This plate is the backbone of a small quadcopter: everything bolts to it. Datum: midway between the motors, y forward, underside z = 0.

- Four arms press on the underside. M2 screws from below at (±12.75, ±12.75) and (±5, ±9) need threads here. Each arm's rotor lifts 4.5 N, 67.6 mm beyond its outer screw.
- 3.5 mm standoffs on top, M2 from below: (±13.5, 25.3), (±12.8, -25.6), (±12.8, -57.6). Also (±12.8, 19) and (±8, -64.8), where flat neighbours cover the underside. The last pair takes 25 N up or down.
- More M2 screws from below: (±5.5, 62) and (±4, -77). A socket butts at y = -80.4.
- A soft-mounted box, 13 mm wide, hangs through from y = 19.5 to 53 and moves 0.5 mm.
- Receiver wires rise near (8.5, -45). The radio antenna lies under the tail.
- Side covers leave x = ±19.5.

No carbon sheet in stock. 5,000 a year.

The antenna under the tail rules out metal, and carbon is not stocked. Phenolic laminate, 2 mm thick and routed, is cheap and lets radio through.

The 25 N at the rear standoffs bends the tail. Without help from the parts above, the section at y = -33, beside a 9 mm opening, sees 25 x 31.8 = 795 N mm on (32.6 - 9) x 2²/6 = 15.7 mm³, or about 50 MPa. The sheet bears about 100.

Two millimetres of laminate would hold few turns of an M2 thread, so the eight arm screws get press nuts in 3 mm holes. Where flat neighbours cover the underside, the holes are countersunk to 4.5 mm and the heads sit flush.

The opening for the hanging box is 15.2 x 36 mm, which leaves at least 1 mm all round for its 0.5 mm of movement. Three hexagonal openings in the tail save mass, and one of them passes the receiver's wires. Outline corners have a 1.5 mm radius.

The model, in CadQuery:

```python
"""Middle plate."""

import math

import cadquery as cq

PLATE_T = 2
M2_CLEAR = 2.2
M2_SINK = 4.5
POST_X = 12.8
FRONT_POST, MID_POST, REAR_POST = (POST_X, 19), (POST_X, -25.6), (POST_X, -57.6)
HEAD_POST = (13.5, 25.3)
SOCKET_POST, USB_SCREW = (8, -64.8), (4, -77)  # the standoffs that take 25 N, and the screws of the socket that butts on the tail
STACK = 25.5  # 25.5 x 25.5 flight controller pattern
ROOT_SCREW = (5, 9)
MOUNT_SCREW = (5.5, 62)
NUT_SHANK = 3
PLATE_R = 1.5
MIDDLE_EDGE = [(9, 70), (9, 61.5), (14.3, 61.5), (16.3, 56), (15, 42), (15, 37), (17.3, 30), (17.3, 22), (19.3, 14), (19.3, -27),
               (16.3, -33), (16.1, -61), (12, -62), (10, -80.3)]  # the right half, from nose to tail
WELL = (7.6, 18.5, 54.5)  # opening for the hanging box: half width, from y, to y
CABLE_HEXAGONS = [(0, -33, 9), (8.5, -45, 7), (-8.5, -45, 7)]  # x, y and width over the flats


def both_sides(half):
    """A closed outline from its right half."""
    return half + [(-x, y) for x, y in reversed(half) if x]


def pair(*points):
    return [(side * x, y) for x, y in points for side in (1, -1)]


def four(x, y):
    return pair((x, y), (x, -y))


def rectangle(x0, x1, y0, y1):
    return [(x0, y0), (x1, y0), (x1, y1), (x0, y1)]


STACK_HOLES = four(STACK / 2, STACK / 2)
NUT_HOLES = STACK_HOLES + four(*ROOT_SCREW)


def hexagon(x, y, flats):
    return (
        cq.Workplane("XY", origin=(x, y, 0))
        .transformed(rotate=(0, 0, 30))
        .polygon(6, flats / math.cos(math.radians(30)))
        .extrude(PLATE_T)
    )


plate = (
    cq.Workplane("XY")
    .polyline(both_sides(MIDDLE_EDGE)).close()
    .polyline(rectangle(-WELL[0], *WELL)).close()
    .extrude(PLATE_T)
)
for x, y, flats in CABLE_HEXAGONS:
    plate = plate.cut(hexagon(x, y, flats))
plate = plate.edges("|Z").fillet(PLATE_R)

top = cq.Workplane("XY", origin=(0, 0, PLATE_T))
underside = cq.Workplane(cq.Plane(origin=(0, 0, 0), xDir=(-1, 0, 0), normal=(0, 0, -1)))

result = (
    plate
    .copyWorkplane(top)
    .pushPoints(NUT_HOLES)
    .hole(NUT_SHANK)
    .copyWorkplane(top)
    .pushPoints(pair(HEAD_POST, MID_POST, REAR_POST, MOUNT_SCREW, USB_SCREW))
    .hole(M2_CLEAR)
    .copyWorkplane(underside)
    .pushPoints(pair(FRONT_POST, SOCKET_POST))  # heads lie flush with the underside
    .cskHole(M2_CLEAR, M2_SINK, 90)
)
```
